A cupboard shelf in a desk is an 18 mm plywood sheet whose front edge shows whenever the door is open; this piece covers that edge and takes the knocks of boxes sliding in. The shelf's edge is straight and runs between two posts 464 mm apart, with its top 460 mm above the floor. The back of the door frame stands 10 mm in front of the sheet's edge, and the shelf must lift out past it. Steel pins carry the shelf from below: their ledges are 2 mm thick and begin 1 mm behind the sheet's edge. The room is heated, with humidity from 30 to 65 percent, and 40 pieces are needed a year.

An oak strip, 460 x 25 x 8 mm, is sawn and glued along the plywood's edge. Oak stands up to boxes better than bare plies, and its grain runs along the shelf, where it hardly moves with the seasons.

The length leaves 2 mm at each post. The 8 mm thickness leaves 2 mm to the door frame, so the shelf can be lifted without scraping. The top is flush with the sheet, so nothing catches on it.

At 25 mm high the strip hangs 7 mm below the plywood. That hides the 2 mm ledges of the front pins, which sit just behind it. The section stays a plain rectangle, cut from offcuts.

The part in CadQuery (millimetres):

```python
"""Base lipping. Its top is at z = 0, which is 460 above the floor; the plywood's edge is at y = 0, and the front looks toward -y."""

import cadquery as cq

STILE = 42
OPENING = 380
INSIDE = OPENING + 2 * STILE  # between the posts of a pedestal
SHELF_GAP = 2
LIPPING_T = 8
LIPPING_W = 25

result = cq.Workplane("XY").box(
    INSIDE - 2 * SHELF_GAP, LIPPING_T, LIPPING_W
).translate((0, -LIPPING_T / 2, -LIPPING_W / 2))
```
